Inside the pickup of a roughness tester, 1,500 a year, one body must carry the nose, the stylus lever's pivot, two sensing coils and the plug. From its front face and main axis: a 3.175 mm nose tube enters 2.3 mm below the axis; a lever 1.2 mm square runs through it, 2.5 mm below the axis, back to 37.3 mm; a pivot spring of 0.1 x 2.4 mm strip is soldered in at 24 mm; and two ferrite cores, 5.8 mm across and 2.6 mm high, sit at 13 and 35 mm with their faces 0.7 mm below the axis, over air gaps of only 0.2 mm. A cover tube, 9.5 mm outside and 8 mm inside, spans 7 to 42 mm, and the last 10 mm plug into an 8 mm bore, with a 6.45 mm connector 4 mm long in the end, whose lug is 1.9 mm wide and whose pins reach 2 mm further in.

With air gaps of 0.2 mm, an error of 0.02 mm between pivot and cores is already a tenth of the gap. I therefore cut pivot slit and core seats in one piece and from one side. It is turned from brass C360, then milled and slit; nickel-plated brass takes the pivot spring's solder.

From 8.5 to 40 mm the lower half is cut away. This gives the lever its room and leaves a flat on the axis. The core seats are 1.9 mm deep in that flat, so each core stands 0.7 mm proud. The slit between them is 0.4 mm wide and 1.5 mm deep.

The front 7 mm keeps the full 9.5 mm diameter. The nose hole's lower edge is 2.3 + 1.6 = 3.9 mm from the axis, which leaves 0.85 mm of wall here but almost none at the body's 7.97 mm. The step also stops the cover tube.

The rear end is bored 6.5 mm wide and 12.5 mm deep, so it opens into the cut-away and the coil wires can reach the pins.

CAD program (CadQuery, mm):

```python
"""Sensor mount. The pickup's backbone: nose seat, pivot slit, core seats, spigot and keyway are cut in one piece."""

import cadquery as cq

PLAY = 0.03
NOSE_Z = 3.1
NOSE_BORE = 2.4
BOND = 0.05
NOSE_SEAT = 3.2
NOSE_LAP = 6
TRUNK_Z = 5.4
TRUNK_D = 9.5
TRUNK_L = 35
TRUNK_BORE = 8
MOUNT_HEAD, MOUNT_BAY, SPIGOT_L, LEAD_IN, PIVOT_X, CORE_ARM, CORE_SEAT = 7, (8.5, 40), 10, 0.45, 24, 11, 1.9
MOUNT_L = MOUNT_HEAD + TRUNK_L + SPIGOT_L
CORE_XS = (PIVOT_X - CORE_ARM, PIVOT_X + CORE_ARM)
PIVOT_SLIT = (0.4, 1.5)
CORE_D = 5.8
PLUG_D = 6.5
PLUG_ROOM = 12.5
KEYWAY_W = 2
LUG = (2, 1.9, 4.6)

spigot = TRUNK_BORE - PLAY
mount = (
    cq.Workplane("XY")
    .polyline([
        (0, 0),
        (0, TRUNK_D / 2),
        (MOUNT_HEAD, TRUNK_D / 2),
        (MOUNT_HEAD, spigot / 2),
        (MOUNT_L - LEAD_IN, spigot / 2),
        (MOUNT_L, spigot / 2 - LEAD_IN),
        (MOUNT_L, 0),
    ])
    .close()
    .revolve(360, (0, 0, 0), (1, 0, 0))
)

bay = cq.Workplane("XY", origin=(sum(MOUNT_BAY) / 2, 0, 0)).rect(MOUNT_BAY[1] - MOUNT_BAY[0], TRUNK_D).extrude(-TRUNK_D)
pivot_slit = (
    cq.Workplane("XY", origin=(PIVOT_X - PIVOT_SLIT[0] / 2, 0, 0))
    .rect(PIVOT_SLIT[0], TRUNK_D)
    .extrude(PIVOT_SLIT[1])
)
core_seats = cq.Workplane("XY").pushPoints([(x, 0) for x in CORE_XS]).circle((CORE_D + 4 * BOND) / 2).extrude(CORE_SEAT)

nose = cq.Workplane("YZ", origin=(0, 0, NOSE_Z - TRUNK_Z))
nose_seat = nose.circle(NOSE_SEAT / 2).extrude(NOSE_LAP)
nose_bore = nose.circle(NOSE_BORE / 2).extrude(MOUNT_BAY[0])
plug_room = cq.Workplane("YZ", origin=(MOUNT_L, 0, 0)).circle(PLUG_D / 2).extrude(-PLUG_ROOM)

# A slot in the underside, from the end of the spigot
keyway = cq.Workplane("XY", origin=(MOUNT_L, 0, 0)).slot2D(2 * LUG[0] + KEYWAY_W, KEYWAY_W).extrude(-TRUNK_D)

result = (
    mount.cut(bay)
    .cut(pivot_slit)
    .cut(core_seats)
    .cut(nose_seat)
    .cut(nose_bore)
    .cut(plug_room)
    .cut(keyway)
)
```
